Five battery packs stand one above the other in a cabinet, and a single upright pipe must share 25 l/min of cooling oil among them, at no more than 1.5 bar. Heights count from its foot, where a 28 mm feed pipe meets it end to end and the joint needs 22 mm of plain tube. It passes a 32 mm hole in a steel deck at 53 to 55 mm and is held there by a welded flange with a 28.2 mm bore. Five hose tails, 16 mm in diameter, are let into it and welded, all facing the cabinet's middle, at 203 mm and then every 305 mm. A 30 mm cap with a pressure sensor closes the top at 1,635 mm, and a bracket steadies the pipe 25 mm below that. 500 are needed a year.

The feed pipe and flange call for a 28 mm tube, and I take it with a 1.5 mm wall in stainless 304, which welds to flange, tails and cap and doesn't rust inside a system that is seldom opened.

It is sawn to 1,635 mm and needs only five holes, 16 mm in diameter, through one wall and in one line, at 203, 508, 813, 1,118 and 1,423 mm. The tails fit straight into them. The first hole is well above the deck, so the lower end stays plain for the flange and the joint.

The 25 mm bore carries the full flow at 0.85 m/s. The speed's own pressure is then about 0.003 bar, so the moving oil doesn't favour one branch. Height does count: 1.22 m between the end branches is 0.1 bar, which the hoses have to even out.

CAD program (build123d, mm):

```python
"""Supply riser. Its holes face +x."""

from build123d import *

PACKS = 5
PACK_Z = 685
PACK_PITCH = 305
TUB_T = 3
BEARER_H = 20
STACK_Z = TUB_T + BEARER_H
SPARGE_D = 20
OUTLET_Z = 205
INLET_Z = STACK_Z + SPARGE_D / 2
RISER_TOP = 2200
HOSE_SET = {"Supply": 50, "Return": -90}  # from a pack's port up to its branch: each hose lies in an S, which gives as it is coupled
RISERS = {"Supply": (340, 28, 1.5, 565, 16, INLET_Z), "Return": (-365, 42.4, 2, 552, 25, OUTLET_Z)}  # x, tube, wall, foot, branch, the port's height on a pack
CUT = Mode.SUBTRACT
ORIGIN = [(0, 0, 0)]
WAYS = {"+X": ((1, 0, 0), (0, 1, 0)), "-X": ((-1, 0, 0), (0, -1, 0)), "+Y": ((0, 1, 0), (-1, 0, 0)),
        "-Y": ((0, -1, 0), (1, 0, 0)), "+Z": ((0, 0, 1), (1, 0, 0)), "-Z": ((0, 0, -1), (1, 0, 0))}


def at(x=0, y=0, z=0, way="+Z", spin=0):
    """A place whose z points along way; on an upright face its y points up."""
    return Location(Plane((x, y, z), x_dir=WAYS[way][1], z_dir=WAYS[way][0])) * Rot(0, 0, spin)


def boss(d, length, spots=ORIGIN, way="+Z", mode=Mode.ADD):
    with Locations(*[at(*spot, way) for spot in spots]):
        Cylinder(d / 2, length, align=(Align.CENTER, Align.CENTER, Align.MIN), mode=mode)


def drill(d, depth, spots=ORIGIN, way="+Z"):
    boss(d, depth, spots, way, CUT)


def turn(*steps, mode=Mode.ADD):
    """Round steps about z, each (diameter, from, to)."""
    for d, start, end in steps:
        boss(d, end - start, [(0, 0, start)], mode=mode)


def branch_heights(which):
    foot, _, port = RISERS[which][3:]
    return [PACK_Z + PACK_PITCH * k + port + HOSE_SET[which] - foot for k in range(PACKS)]


which = "Supply"

_, d, wall, foot, branch, _ = RISERS[which]
with BuildPart() as riser:
    turn((d, 0, RISER_TOP - foot))
    turn((d - 2 * wall, 0, RISER_TOP - foot), mode=CUT)
    drill(branch, d, [(0, 0, z) for z in branch_heights(which)], "+X")

result = riser.part
```
